This is the last gear in a wearable arm-assist drive, and it turns a chain sprocket on a 4 mm shaft. A 20-tooth pinion of module 0.6 drives it at 30 mm centres and a ratio of 4 to 1. Measured down from the upper bearing's inner ring, which is 5.6 mm across, the pinion's teeth lie between 0.7 and 5.1 mm, and the sprocket's face is at 8.3 mm. A fixed lid starts 5.7 mm down, and its edge passes 6 mm from the axis. The housing's bore has a radius of 25.2 mm. The wheel passes 0.72 Nm at 262 rpm, 0.91 Nm at peak and up to 1.6 Nm when an overload clutch slips, both ways. It runs greased and indoors, on a drive that is worn, so weight counts. We need 40 a year.

The ratio fixes 80 teeth, 49.2 mm over the tips, which clears the housing by 0.6 mm. I use 7075 for its strength at low weight: a slice is turned, drilled and hobbed, then hard anodised 25 µm so that the teeth resist wear. The bore and the cross hole are plugged meanwhile: half of the layer grows outward, and would close the 4.02 mm bore to 3.995 mm, too tight for the shaft.

The face is 3.6 mm wide and lies inside the pinion's length. At 1.6 Nm the teeth carry 1,600 / 24 = 67 N, which bends them with about 70 MPa. Six 12 mm holes lighten the web and leave 2.75 mm under the tooth roots.

A 5.5 mm boss, 1 mm high, touches only the bearing's inner ring. On the other side a 10 mm hub reaches down past the lid's edge, 1 mm clear of it, to the sprocket. The wheel is 8.2 mm long in all, which leaves 0.1 mm of end play. A 1.5 mm spring pin crosses hub and shaft: 1,600 / 4 = 400 N at each shear plane, about half of what it bears.

The model, in CadQuery:

```python
"""Wheel, drawn upside down: z = 0 is the boss's face, toward the upper bearing, and z runs down to the sprocket."""

import math
import cadquery as cq

MODULE = 0.6
WHEEL_TEETH = 80
BACKLASH = 0.04
COLLAR = 5.5
CROSS_PIN = 1.5
LEAD_IN = 0.3
WHEEL_BOSS, WHEEL_FACE, WHEEL_HUB, WHEEL_HUB_D, WHEEL_BORE = 1, 3.6, 3.6, 10, 4.02
WHEEL_HOLES = (6, 14.5, 12)  # count, radius, diameter
WHEEL_H = WHEEL_BOSS + WHEEL_FACE + WHEEL_HUB


def polar(radius, degrees):
    return (radius * math.cos(math.radians(degrees)), radius * math.sin(math.radians(degrees)))


def gear(workplane, teeth):
    """Involute teeth of 20 degrees, one on +x."""
    pitch, tip, root = MODULE * teeth / 2, MODULE * (teeth / 2 + 1), MODULE * (teeth / 2 - 1.25)
    base = pitch * math.cos(math.radians(20))
    involute = lambda r: math.sqrt((r / base) ** 2 - 1) - math.acos(base / r)
    flare = lambda r: 0.15 * MODULE / root if r == root else 0
    half = lambda r: math.degrees((math.pi * MODULE / 2 - BACKLASH) / 2 / pitch + involute(pitch) - involute(max(r, base)) + flare(r))
    radii = [root, (root + pitch) / 2, pitch, (pitch + tip) / 2, tip]
    outline = workplane.moveTo(*polar(root, -half(root)))
    for k in range(teeth):
        at, step = k * 360 / teeth, 360 / teeth
        rise, fall = [polar(r, at - half(r)) for r in radii], [polar(r, at + half(r)) for r in reversed(radii)]
        outline = (
            outline.spline(rise[1:], includeCurrent=True)
            .threePointArc(polar(tip, at), fall[0])
            .spline(fall[1:], includeCurrent=True)
            .threePointArc(polar(root, at + step / 2), polar(root, at + step - half(root)))
        )
    return outline.close()


WHEEL_PIN = WHEEL_H - WHEEL_HUB / 2

hub = (
    cq.Workplane("XZ")
    .polyline([(0, 0), (COLLAR / 2, 0), (COLLAR / 2, WHEEL_BOSS), (WHEEL_HUB_D / 2, WHEEL_BOSS), (WHEEL_HUB_D / 2, WHEEL_H - 0.3), (WHEEL_HUB_D / 2 - 0.3, WHEEL_H), (0, WHEEL_H)])
    .close()
    .revolve(360, (0, 0, 0), (0, 1, 0))
)
cross_pin = (
    cq.Workplane("YZ", origin=(0, 0, WHEEL_PIN))
    .circle(CROSS_PIN / 2)
    .extrude((WHEEL_HUB_D + 1) / 2, both=True)
)

wheel = (
    gear(cq.Workplane("XY", origin=(0, 0, WHEEL_BOSS)), WHEEL_TEETH)
    .polarArray(WHEEL_HOLES[1], 30, 360, WHEEL_HOLES[0])
    .circle(WHEEL_HOLES[2] / 2)
    .extrude(WHEEL_FACE)
    .union(hub)
    .faces(">Z")
    .workplane(origin=(0, 0, WHEEL_H))
    .cskHole(WHEEL_BORE, WHEEL_BORE + 2 * LEAD_IN, 90)
    .cut(cross_pin)
)

result = wheel
```
